Needed: 20,000 sliding claws a year for a vacuum flange clamp. The claw hooks one flange, and a nut pushes it along a hook bolt that holds the other. Datum: the bolt's axis and the floor of this claw's groove; heights run toward the other flange.

- Flange edges: 7.5 mm in front of the axis; smallest flange 95 mm across. Rim 2.5 wide, 2 high; groove ends 7.5 inside the edge.
- Bolt head, joint tight: height 6.4 to 34.4. Round back of radius 6.1 at the far end, sides flaring 8° each, shrinking half a degree toward the nut.
- Stud: M10, full thread from height −4.1 toward the nut.
- Washer: 20 mm across, under the nut.
- The head slides at least 2 mm closer, and must neither turn nor jam.
- Pull at the groove: up to 8 kN. The tilt presses the head's far end backward with about 2.5 kN and the stud forward.
- −196 to 300 °C; clean-room air, no rust or flakes.

Two faces have to back the bolt: the channel's floor behind the head's far end, and the front of the stud's hole. Each is set 0.05 mm away, so they take the tilt early. The channel is open in front and the 10.5 mm hole has 0.45 mm behind the stud, so scatter in these two gaps cannot jam the slide.

Investment casting suits this: one core forms channel and hole in line, and the gate sits on the washer seat, which is ground flat anyway. 316L needs no coating and stays tough at −196 °C.

The bending is greatest where the channel meets the 9 mm end block, so the side walls are thickest and deepest there, 3.4 mm, and fall to 2.3 mm at the tail. At 8 kN their root takes about 2.5 kN × 33 mm = 83 N m. Walls and back together have a plastic modulus of about 530 mm³ there, so they hold only if the steel yields above 157 MPa. It does at room temperature, but at 300 °C yield is about 130 MPa, and above about 6.6 kN the walls bend for good. As drawn they miss the need: walls and back must grow 1 mm outward at the root, fading to nothing at the tail, with the lip kept as wide as it is. The modulus is then about 740 mm³, and 112 MPa is enough.

The jaw is 7 mm thick under the notch and about 22 mm wide; 8 kN gives roughly 230 MPa, slightly past first yield at room temperature. At 300 °C yield drops to about 130 MPa and the whole section gives way at about 1.5 × 130 = 195 MPa, so the jaw bends for good until the pull has eased to about 6.8 kN, and does so again if the joint is retightened to 8 kN and heated. As drawn it misses the need: the jaw must be 8.5 mm thick under the notch, grown toward the washer, where the stud has thread to spare. That gives 230 × (7 / 8.5)² = 156 MPa, which the section holds at 300 °C. The lip starts 4 mm inside the flange edge to clear the curved rim, and its nose is hollowed to follow the smallest flange's groove.

The model, in CadQuery:

```python
"""Counter claw. The bolt's axis is z, and the flange lies toward +x.

z = 0 is the washer's seat, so the groove's floor, the brief's datum, is at z = 9.5.
"""

from math import cos, radians, sin, tan
import cadquery as cq

FLANGE_D = 95  # DN63, the smallest flange
THREAD_D = 10
STEP_X, TIP_X = 7.5, 13.8
CROWN = 0.2  # the round of the lip is flattened by this, to a land that bears on the groove's floor
FLARE = 8  # degrees by which each side spreads from the round back
CORNER_R, EDGE_R = 1, 0.8
HEAD_R = 6.1
LIP_X = 11
CLAW_LENGTH, CLAW_TAPER = 46, 1.7
BLOCK_R, BLOCK_Z, STEP_Z = 10, 9, 8.5
CLAW_LIP_X, CLAW_LIP_Z, CLAW_NOTCH_Z = 11.5, 9.5, 7  # the lip starts far enough in to clear the curve of the rim
WALL_ROOT_X, WALL_ROOT_Z, WALL_TAIL_X = 6.5, 10, 3
TAIL_SLANT, TAIL_CORNER_R = 15, 2
NOSE_X, NOSE_R = 15, 3.5
CHEEK_X, CHEEK_ANGLE, CHEEK_R = 10, 30, 2
PLAY = 0.25  # a side, between head and channel, which both stay as cast
HOLE_D = 10.5  # ISO 273 fine clearance for M10, as cast
HOLE_CHAMFER = 0.3  # in the washer's seat
BACKING_GAP = 0.05
CHANNEL_X = PLAY - BACKING_GAP
HOLE_X = BACKING_GAP - (HOLE_D - THREAD_D) / 2
OVER = 20  # sketches that trim a piece reach this far


def wedge(workplane, radius, front=OVER):
    """Section of channel and claw: a round back that runs into two flaring sides."""
    x, y = -radius * sin(radians(FLARE)), radius * cos(radians(FLARE))
    half = y + (front - x) * tan(radians(FLARE))
    return (
        workplane.moveTo(x, y)
        .threePointArc((-radius, 0), (x, -y))
        .lineTo(front, -half)
        .lineTo(front, half)
        .close()
    )


def outline(*corners):
    """A polygon of corners (u, v), or (u, v, radius) where it is rounded."""
    points = [corner[:2] for corner in corners]
    shape = cq.Sketch().polygon(points + points[:1])
    for u, v, radius in (corner for corner in corners if len(corner) == 3):
        shape = shape.vertices(cq.selectors.NearestToPointSelector((u, v, 0))).fillet(radius).reset()
    return shape


def sharp_edges(body):
    """The edges at which two faces meet at an angle."""
    shape = body.val()

    def is_sharp(edge):
        middle = edge.positionAt(0.5)
        normals = [face.normalAt(middle) for face in edge.ancestors(shape, "Face")]
        return normals[0].getAngle(normals[-1]) > radians(1)

    return body.edges().filter(is_sharp)


channel = (
    wedge(cq.Workplane("XY", origin=(CHANNEL_X, 0, BLOCK_Z)), HEAD_R + PLAY, (STEP_X + LIP_X) / 2)
    .extrude(CLAW_LENGTH)
    .edges("<Z")
    .fillet(EDGE_R)
)

# Body, tapering from the washer's seat to the tail
claw = wedge(cq.Workplane("XY"), BLOCK_R).extrude(CLAW_LENGTH, taper=CLAW_TAPER)

# Cheeks: the jaw narrows toward its lip
widest = BLOCK_R / cos(radians(FLARE)) + CHEEK_X * tan(radians(FLARE))
cheek_tip = CHEEK_X + widest / tan(radians(CHEEK_ANGLE))
cheek_back = widest + (CHEEK_X + OVER) * tan(radians(CHEEK_ANGLE))
cheeks = (
    cq.Workplane("XY")
    .polyline([(cheek_tip, 0), (-OVER, cheek_back), (-OVER, -cheek_back)])
    .close()
    .extrude(2 * CLAW_LENGTH, both=True)
)
claw = claw.intersect(cheeks).edges(">Y or <Y").fillet(CHEEK_R)

# Lip, notch, step, falling walls and slanted tail
crown = CLAW_LIP_Z + CROWN
tail_back = CLAW_LENGTH - (OVER + WALL_TAIL_X) * tan(radians(TAIL_SLANT))
profile = outline(
    (-OVER, 0), (OVER, 0), (OVER, crown), (CLAW_LIP_X, crown, CORNER_R),
    (CLAW_LIP_X, CLAW_NOTCH_Z, EDGE_R), (STEP_X, CLAW_NOTCH_Z, EDGE_R), (STEP_X, STEP_Z, CORNER_R),
    (WALL_ROOT_X, WALL_ROOT_Z, CORNER_R), (WALL_TAIL_X, CLAW_LENGTH, TAIL_CORNER_R), (-OVER, tail_back))
claw = claw.intersect(cq.Workplane("XZ").placeSketch(profile).extrude(OVER, both=True))

# Nose, hollowed to follow the flange's groove
nose = outline((0, 0), (NOSE_X, 0, NOSE_R), (TIP_X, crown, CORNER_R), (0, crown))
hollow = outline((0, 0), (OVER, 0), (OVER, crown), (0, crown)).face(nose, mode="s")
flange_x = STEP_X + FLANGE_D / 2
claw = claw.cut(
    cq.Workplane("XZ").placeSketch(hollow).revolve(360, (flange_x, 0, 0), (flange_x, 1, 0))
)
claw = sharp_edges(claw).fillet(EDGE_R)

# Channel that guides and backs the bolt's head
claw = claw.cut(channel)
claw = sharp_edges(claw).fillet(EDGE_R)

# Land, and hole for the stud
above_land = cq.Workplane("XY", origin=(LIP_X, 0, CLAW_LIP_Z)).box(
    OVER, 2 * OVER, OVER, centered=(False, True, False)
)
result = (
    claw.cut(above_land)
    .copyWorkplane(cq.Workplane("YX", origin=(HOLE_X, 0, 0)))
    .cskHole(HOLE_D, HOLE_D + 2 * HOLE_CHAMFER, 90)
)
```
